This part joins suspension, differential, bottom and covers of a 3.2 kg six-wheel rover, used in the dry; 30 are needed a year. From the rocker axis at mid-width (x rearward, y across, z up), it holds on each side two flanged 8 x 22 x 7 mm bearings (flange 25 x 1.5), their flanged ends at y = 40 and 84, while knocks of 95 N act on the wheels at y = 131; a 4 mm stop pin on a 16.5 mm radius must swing 25 degrees each way. An idler gear's sleeve, 8 mm in diameter and 18 long, seats its flange at x = -31 on the lengthwise axis and brings 150 N across it; covers rest at (-104, ±50, 3), (-62, ±60, 9) and (23, ±56, -15), the bottom hangs from (-115, ±60, -17) and (23, ±45, -23), all on M3 screws, and the arm passes the nose between y = -42 and 31. The arm's two servos lie in the nose, their cases from x = -170, between y = -66 and 51 and z = -39 and -19, with their leads out at the front. Motor leads cross each hub on the stop pin's radius and swing with it: at rest they stand at 141 and 306 degrees from x toward z, and the pin at 223. A 4 mm peg at (-156, ±70.6) keeps each front cover from turning about its screw.

The wheel load overhangs the bearings, so the outer one sees 95 × 87.5 / 37 = 225 N. I run a 26 mm high rail down each side, straight through the bearing housings, so that this force enters the rail directly.

The arm's opening breaks the nose, so a tail bar and a cross beam tie the two rails. The cross beam, 10 mm thick and 16 high, also holds the idler's sleeve. Short arms join it to the inner bearing tubes, close to where the gear forces return.

It is printed in PLA, upright, so that the rails bend along their layers where they run level; on their 45 degree slopes, half of the bending stress pulls across the layers. Thirty a year pay for no mould. Both bearings of a side share one bore, reamed through from outside, which keeps them in line; their flanges stop them at its two ends.

An arc slot ends the rocker's swing on the stop pin. Each cover tab has a raised collar that locates the cover before its screw goes in.

The model, in CadQuery:

```python
"""Frame."""

import math
import cadquery as cq

BODY_PITCH = 9  # the differential holds the body nose down
ROCKER_SWING = 25
PRESS = 0.03
SLIP = 0.3
M3_CLEAR = 3.4
INSERT_D, INSERT_L = 4, 5
DOWEL_D = 4
STOP_L = 24
STOP_DEPTHS = (11, 16)  # of the stop pins in a rocker and in a bogie
B608 = (8, 12.5, 22, 7)
B625 = (5, 8.5, 16, 5)
FLANGE_608, FLANGE_SEAT_D = (25, 1.5), 26  # F608
PIVOT_D = 8
PIVOT_L = 18
PIVOT_FLANGE = (12.7, 1.4)
PIVOT_NOSE = 0.6
PIVOT_STAND = PIVOT_FLANGE[1] + PIVOT_NOSE
BEAM = 26
BEAM_CHAMFER = BEAM * (1 - math.tan(math.radians(22.5))) / 2
FRONT_ARM_Y = 103
ROCKER_HUB_R = 21.5
HUB_CIRCLE = 16.5
HUB_WAY = 5.6
FRONT_LEAD_AT = 150
REAR_LEAD_AT = 315
STOP_AT = 232
ROCKER_BEARINGS_Y = (40, 77)
IDLER_BEARINGS, CROSS_BEAM_T, CROSS_BEAM_H = (12, 24), 10, 16
IDLER_FACE = IDLER_BEARINGS[1] + B625[3] + PIVOT_STAND
CROSS_BEAM = (-IDLER_FACE - CROSS_BEAM_T, -IDLER_FACE)
RAIL_PATH, RAIL_BEND = [(-156, -27), (-131.5, -27), (-88, 16.5), (-15, 16.5), (28.5, -27), (45, -27)], 30
RAIL_IN, RAIL_OUT, NOSE_CORNER, FRAME_GAP, TAIL_RAKE = 68, 84, (-156, 60), (-43, 32), 10
FRAME_HUB_Y = RAIL_OUT
RAIL_CHANNEL, CHANNEL_END, TAIL_BAR = [(-1, -9.5), (7, -9.5), (12, -4.5), (12, -1.5), (-1, 11.5)], -44, 4
DECK_Z = -14
COVER_SCREWS = [(-104, 50, -1), (-62, 60, 5), (23, 56, -19)]  # x, y, underside of the frame's tab
TUB_SCREWS = [(-115, 60, -17), (23, 45, -23)]  # x, y, end of the frame's post
TAB_T = 4
COLUMN_D = 10
COVER_BOSS_D = 9
COLLAR_D = 12.8
PILOT_L = 2
TUB_POST_D = 8
TUB_POST_H = 9
PEG_AT = (-156, 70.6)
PEG_D = 4
LEAD_NOTCH = [(-150, -16.4), (-172.2, -16.4), (-177.8, -22), (-177.8, -45), (-150, -45)]
SHOULDER = (-160, -29)
UPPER_Y = 9
CRANK_Y = (-24, -18)
SERVO = dict(case=(-10, 30.5, 20, -29, 8), lugs=(-16.8, 37.3), holes=(-14.25, 34.75), rows=(-5, 5), hole=3.2, boss=(13, 10), spline=(5.9, 14), screw=3, horn=(9, 13, 15.6, 21, 5), grommet=(3, 6, -24.5))  # MG996R
SERVO_Y = (CRANK_Y[0] - SERVO["horn"][1], UPPER_Y + SERVO["horn"][1])
SERVO_LEADS_Y = (SERVO_Y[0] + SERVO["grommet"][2], SERVO_Y[1] - SERVO["grommet"][2])


def side_plane(y):
    """Workplane across the rover at y: its coordinates are (x, z)."""
    return cq.Workplane("XZ", origin=(0, y, 0))


def block(xs, ys, zs):
    size = [abs(b - a) for a, b in (xs, ys, zs)]
    return cq.Workplane("XY").box(*size).translate((sum(xs) / 2, sum(ys) / 2, sum(zs) / 2))


def round_y(d, ys):
    return side_plane(ys[0]).circle(d / 2).extrude(ys[0] - ys[1])


def round_z(at, d, zs):
    return cq.Workplane("XY", origin=(*at, zs[0])).circle(d / 2).extrude(zs[1] - zs[0])


def across(points, ys):
    """Extrudes an (x, z) polygon from one y to the other."""
    return side_plane(ys[0]).polyline(points).close().extrude(ys[0] - ys[1])


def arc_slot(r, angle, swing, width, ys):
    def polar(radius, degrees):
        a = math.radians(degrees)
        return radius * math.cos(a), radius * math.sin(a)

    r_in, r_out = r - width / 2, r + width / 2
    first, last = angle - swing, angle + swing
    return (
        side_plane(ys[0])
        .moveTo(*polar(r_out, first))
        .threePointArc(polar(r_out, angle), polar(r_out, last))
        .tangentArcPoint(polar(r_in, last), relative=False)
        .threePointArc(polar(r_in, angle), polar(r_in, first))
        .tangentArcPoint(polar(r_out, first), relative=False)
        .close()
        .extrude(ys[0] - ys[1])
    )


def stop_slot(r, angle, swing, ys):
    """A dowel on that radius meets the slot's ends after the swing."""
    return arc_slot(r, angle, swing - math.degrees(SLIP / r), DOWEL_D + 2 * SLIP, ys)


def turned_z(profile, at):
    """Revolves an (r, z) profile about an upright axis."""
    return cq.Workplane("XZ", origin=(*at, 0)).polyline(profile).close().revolve(360, (0, 0), (0, 1))


def turned_y(profile):
    """Revolves an (r, y) profile about the axis across the rover."""
    return cq.Workplane("XY").polyline(profile).close().revolve(360, (0, 0), (0, 1))


def seat(d, mouth, floor):
    """The (r, length) profile of a bore with a lead-in at its mouth."""
    lead = math.copysign(0.5, floor - mouth)
    return [(0, mouth), (d / 2 + 0.5, mouth), (d / 2, mouth + lead), (d / 2, floor), (0, floor)]


def route(points, radius):
    return cq.Wire.makePolygon([cq.Vector(x, RAIL_IN, z) for x, z in points]).fillet(radius)


ARM_IN = FRONT_ARM_Y - BEAM / 2

deck, half, width = RAIL_PATH[0][1], BEAM / 2, RAIL_OUT - RAIL_IN
rail = [(0, -half), (width - BEAM_CHAMFER, -half), (width, BEAM_CHAMFER - half), (width, half - BEAM_CHAMFER), (width - BEAM_CHAMFER, half), (0, half)]
corner_r, tail = RAIL_IN - NOSE_CORNER[1], RAIL_PATH[-1][0]
inner, outer = ROCKER_BEARINGS_Y

start = (NOSE_CORNER[0], RAIL_IN, deck)
frame = cq.Workplane("YZ", origin=start).polyline(rail).close().sweep(route(RAIL_PATH, RAIL_BEND))
channel_path = route([*RAIL_PATH[:3], (CHANNEL_END, RAIL_PATH[2][1])], RAIL_BEND)
frame = frame.cut(cq.Workplane("YZ", origin=start).polyline(RAIL_CHANNEL).close().sweep(channel_path))
frame = frame.union(
    cq.Workplane("YZ", origin=start).polyline(rail).close().revolve(90, (-corner_r, 0), (-corner_r, 1))
)
frame = frame.union(across([(NOSE_CORNER[0] - corner_r - a, deck + b) for a, b in rail], (0, NOSE_CORNER[1])))
top, foot = (tail, deck + half), (tail - TAIL_RAKE, deck - half)
frame = frame.union(across([top, foot, (foot[0] - TAIL_BAR, foot[1]), (tail - TAIL_BAR, top[1])], (0, RAIL_IN)))
frame = frame.cut(across([top, foot, (tail, foot[1])], (0, RAIL_OUT)))
frame = frame.cut(
    cq.Workplane("XY", origin=(0, 0, deck - BEAM))
    .polyline([(tail - 19, RAIL_OUT + 1), (tail + 1, RAIL_IN - 1), (tail + 1, RAIL_OUT + 1)])
    .close()
    .extrude(2 * BEAM)
)
frame = frame.union(round_y(2 * ROCKER_HUB_R, (RAIL_IN, FRAME_HUB_Y)))

# Bearing tube, the idler's cross beam and the screw tabs
frame = frame.union(round_y(B608[2] + 4.6, (inner + FLANGE_608[1], RAIL_IN)))
frame = frame.union(block(CROSS_BEAM, (0, RAIL_IN + 1), (-CROSS_BEAM_H / 2, CROSS_BEAM_H / 2)))
frame = frame.union(block((CROSS_BEAM[1], -9), (inner + 2, inner + 8), (-CROSS_BEAM_H / 2, CROSS_BEAM_H / 2)))
for x, y, z in COVER_SCREWS:  # a collar on each tab is the pilot of a cover's boss
    reach = RAIL_IN + (13 if x < RAIL_PATH[2][0] else 6)
    frame = (
        frame.union(round_z((x, y), COLLAR_D, (z, z + TAB_T + PILOT_L)))
        .union(block((x - COLUMN_D / 2 - 0.5, x + COLUMN_D / 2 + 0.5), (y, reach), (z, z + TAB_T)))
        .cut(turned_z(seat(COVER_BOSS_D + 2 * SLIP, z + TAB_T + PILOT_L, z + TAB_T), (x, y)))
        .cut(round_z((x, y), M3_CLEAR, (z, z + TAB_T)))
    )
for (x, y, z), reach in zip(TUB_SCREWS, (RAIL_IN + 13, COVER_SCREWS[2][1] - COVER_BOSS_D / 2 - 1)):  # the bottom's own posts, with inserts
    post = [(0, z), (TUB_POST_D / 2 - 0.4, z), (TUB_POST_D / 2, z + 0.4), (TUB_POST_D / 2, z + TUB_POST_H), (0, z + TUB_POST_H)]
    frame = (
        frame.union(turned_z(post, (x, y)))
        .union(block((x - TUB_POST_D / 2 + 0.1, x + TUB_POST_D / 2 - 0.1), (y, reach), (z + TUB_POST_H - 5, z + TUB_POST_H)))
        .cut(round_z((x, y), INSERT_D, (z, z + INSERT_L + 2)))
    )
peg = [(0, DECK_Z - 1), (PEG_D / 2, DECK_Z - 1), (PEG_D / 2, DECK_Z + PEG_D - 0.8), (PEG_D / 2 - 0.8, DECK_Z + PEG_D), (0, DECK_Z + PEG_D)]
frame = frame.union(turned_z(peg, PEG_AT))  # for a front cover

# One bore, reamed through from outside, takes a flanged 608 bearing at each end
flange = FRAME_HUB_Y - FLANGE_608[1]
frame = frame.cut(round_y(FLANGE_SEAT_D, (flange, FRAME_HUB_Y)))
for mouth in (inner + FLANGE_608[1], flange):
    frame = frame.cut(turned_y(seat(B608[2] - PRESS, mouth, (inner + outer) / 2)))
for angle in (FRONT_LEAD_AT, REAR_LEAD_AT):
    frame = frame.cut(arc_slot(HUB_CIRCLE, angle - BODY_PITCH, ROCKER_SWING, HUB_WAY, (RAIL_IN - 1, FRAME_HUB_Y)))
frame = frame.cut(
    stop_slot(HUB_CIRCLE, STOP_AT - BODY_PITCH, ROCKER_SWING, (ARM_IN + STOP_DEPTHS[0] - STOP_L - 0.6, FRAME_HUB_Y))
)
frame = frame.mirror("XZ", union=True)

pivot_end = CROSS_BEAM[1] - PIVOT_L
frame = frame.union(
    cq.Workplane("YZ", origin=(pivot_end, 0, 0)).circle((CROSS_BEAM_H - 1) / 2).extrude(CROSS_BEAM[0] - pivot_end)
)
frame = frame.cut(
    cq.Workplane("XY")
    .polyline([(x, r) for r, x in seat(PIVOT_D - PRESS, CROSS_BEAM[1], pivot_end)])
    .close()
    .revolve(360, (0, 0), (1, 0))
)
frame = frame.cut(block((-190, -150), FRAME_GAP, (deck - BEAM, deck + BEAM)))
frame = frame.cut(
    block((SHOULDER[0] + SERVO["case"][0] - 0.6, -150), (-RAIL_IN + 1, 53), (deck - BEAM, SHOULDER[1] + 11))
)  # room for the servos
for y in SERVO_LEADS_Y:  # notches for their grommets and leads, open below
    frame = frame.cut(across(LEAD_NOTCH, (y - SERVO["grommet"][1] / 2 - 1, y + SERVO["grommet"][1] / 2 + 1)))

result = frame
```
